The lid of a control box on a plating-line hoist has to keep out acid mist and is opened for service. Required: a seal between lid and rim, 12 a year.

- Rim and lid measure 444 × 644 mm outside, with corners of 10 mm radius. The rim's opening is 380 × 580 mm.
- Ten M5 screws hold the lid. From the centre they are at x = ±211 with y = ±100 and ±300 mm, and at x = 0 with y = ±311 mm.
- A sleeve, 8 mm in diameter and 4 mm high, surrounds each screw and sets the gap between rim and lid.
- The lid is 3 mm sheet, and the rim is welded and painted, so neither is perfectly flat.

Screws up to 211 mm apart on a 3 mm lid can't press a hard seal evenly, so the material is soft closed-cell foam of EPDM, which withstands the acid mist and soaks up no liquid. It is 6 mm thick when free. The sleeves stop the lid at 4 mm, so it is squeezed by a third at the screws and somewhat less between them, where the lid bows, and overtightening can't crush it. The squeeze that is left between the screws also covers waviness in lid and rim.

The outline follows the rim, as a frame 32 mm wide. Holes of 9 mm clear the sleeves. Beside the long walls, about 16 mm of unbroken foam remains between the holes and the opening, so mist that gets in along a screw still meets the seal.

It is cut in one piece by laser, which leaves no joints at the corners.

The model, in FreeCAD:

```python
"""Box gasket."""

import FreeCAD as App
import Part
from FreeCAD import Vector

SIDES = (-1, 1)
BOX_W = 400
BOX_L = 600
BOX_R = 4
RIM_IN = 10
RIM_OUT = 22
GASKET_T = 6
LID_SPACER_D = 8
LID_SCREWS = [(sx * (BOX_W + RIM_OUT) / 2, k * BOX_L / 6) for sx in SIDES for k in (-3, -1, 1, 3)] + [(0, s * (BOX_L + RIM_OUT) / 2) for s in SIDES]
thickness = GASKET_T
hole = LID_SPACER_D + 1


def rounded_plate(width, length, radius):
    plate = Part.makeBox(width, length, thickness, Vector(-width / 2, -length / 2, 0))
    corners = [e for e in plate.Edges if e.BoundBox.ZLength > thickness / 2]
    return plate.makeFillet(radius, corners)


piece = rounded_plate(BOX_W + 2 * RIM_OUT, BOX_L + 2 * RIM_OUT, RIM_IN)
piece = piece.cut(rounded_plate(BOX_W - 2 * RIM_IN, BOX_L - 2 * RIM_IN, BOX_R))
piece = piece.cut([Part.makeCylinder(hole / 2, thickness + 2, Vector(x, y, -1)) for x, y in LID_SCREWS])

result = piece
Part.show(result)
```
